- Pivot for one pair of stacked finger links in a gripper; it swings about 45° with them.
- Datum: midway between the two links, z along the pivot.
- Links: 4 mm thick, bore 4, inner faces at z ±6. Both must turn as one with the pivot.
- Lower plate: 2 mm thick, top face at z −10.5. Upper plate: 2 mm thick, underside at z 13. Each has a 3 mm reamed hole.
- Next pivot: 13 mm away, with a gear 14 mm across on it between the links.
- On one of the two pivots, a push rod at z 10.8 pushes or pulls with up to 240 N.
- Dry, dusty, no regular oiling.
- Four a year.

The ends turn in aluminium holes without bushes. I choose free-cutting brass, which is quick to turn from both ends, and nickel-plate it for a harder surface.

The middle is 7 mm across and 12 mm long, and its shoulders set the links' distance. It must stay under 12 mm to clear the neighbour's gear. On each side a 4.02 mm stub takes a link as a press fit, so both links turn together with no screw.

The ends step down to 2.96 mm journals. The steps leave 0.1 mm to each plate, so the shaft floats freely but can't drop out. The upper journal is nearest to the push rod and takes about 210 of its 240 N. On its 1.7 mm of full bearing length that is about 42 MPa, at stall only.

CAD program (build123d, mm):

```python
"""Rocker shaft."""

from build123d import *

PITCH = {2: 0.4, 2.5: 0.45, 3: 0.5, 4: 0.7, 5: 0.8}  # ISO 261 coarse
CLEAR = {2: 2.2, 2.5: 2.9, 3: 3.4, 4: 4.5, 5: 5.5}  # ISO 273
SUNK_HEAD = 2.24  # ISO 10642, times the thread
SLIP = 0.04  # comes off a spigot or journal
PRESS = 0.02
EDGE = 0.3
DECK_Z = -22
GRIP_PLATE = 2
GRIP_H = 23.5
GRIP_Z = DECK_Z + GRIP_PLATE
GRIP_TOP = GRIP_Z + GRIP_H
LINK_W = 7
LINK_GAP = 12
LINK_Z = -9.5
STUB_D = 4
JOURNAL_D = 3
UNDER = (Align.CENTER, Align.CENTER, Align.MAX)


def at(origin, z, x=None):
    return Location(Plane(origin, x_dir=x, z_dir=z))


def tap_runout(d):
    return 1.5 * PITCH[d] + 0.2


def bore(table):
    """Cuts a table of holes."""
    for h in table:
        with Locations(*[at(p, h.way) for p in h.points]):
            Cylinder((CLEAR[h.d] if h.kind == "sink" else h.d) / 2, h.depth, align=UNDER, mode=Mode.SUBTRACT)
            if h.kind == "sink":
                Cone(h.d / 2, SUNK_HEAD * h.d / 2, (SUNK_HEAD - 1) * h.d / 2, align=UNDER, mode=Mode.SUBTRACT)
            if h.kind == "tap" and not h.through:
                Cylinder((h.d - PITCH[h.d]) / 2, h.depth + tap_runout(h.d), align=UNDER, mode=Mode.SUBTRACT)


def contour(profile):
    """(radius, z) round a turned piece, from corners (diameter, z) or (diameter, z, chamfer)."""
    corners, points = [Vector(p[0] / 2, p[1]) for p in profile], []
    for k, (p, here) in enumerate(zip(profile, corners)):
        beside = (corners[k - 1], corners[(k + 1) % len(corners)])
        points += [here + (other - here).normalized() * p[2] for other in beside] if len(p) > 2 else [here]
    return [(p.X, p.Y) for p in points]


def half_section(profile):
    with BuildSketch(Plane.XZ) as section:
        Polygon(*contour(profile), align=None)
    return section.sketch


def rocker_profile(d):
    """A pivot of the finger links, about their middle."""
    low, high = GRIP_Z - LINK_Z + 0.1, GRIP_TOP - LINK_Z - 0.1
    return [(0, low - GRIP_PLATE + 0.1), (JOURNAL_D - SLIP, low - GRIP_PLATE + 0.1, EDGE), (JOURNAL_D - SLIP, low), (STUB_D + PRESS, low, 0.2), (STUB_D + PRESS, -LINK_GAP / 2), (d, -LINK_GAP / 2),
            (d, LINK_GAP / 2), (STUB_D + PRESS, LINK_GAP / 2), (STUB_D + PRESS, high, 0.2), (JOURNAL_D - SLIP, high), (JOURNAL_D - SLIP, high + GRIP_PLATE + 0.1, EDGE), (0, high + GRIP_PLATE + 0.1)]


ROCKER_PROFILE = rocker_profile(LINK_W)
profile = ROCKER_PROFILE
table = ()

with BuildPart() as piece:
    revolve(half_section(profile), Axis.Z)
    bore(table)

result = piece.part
```
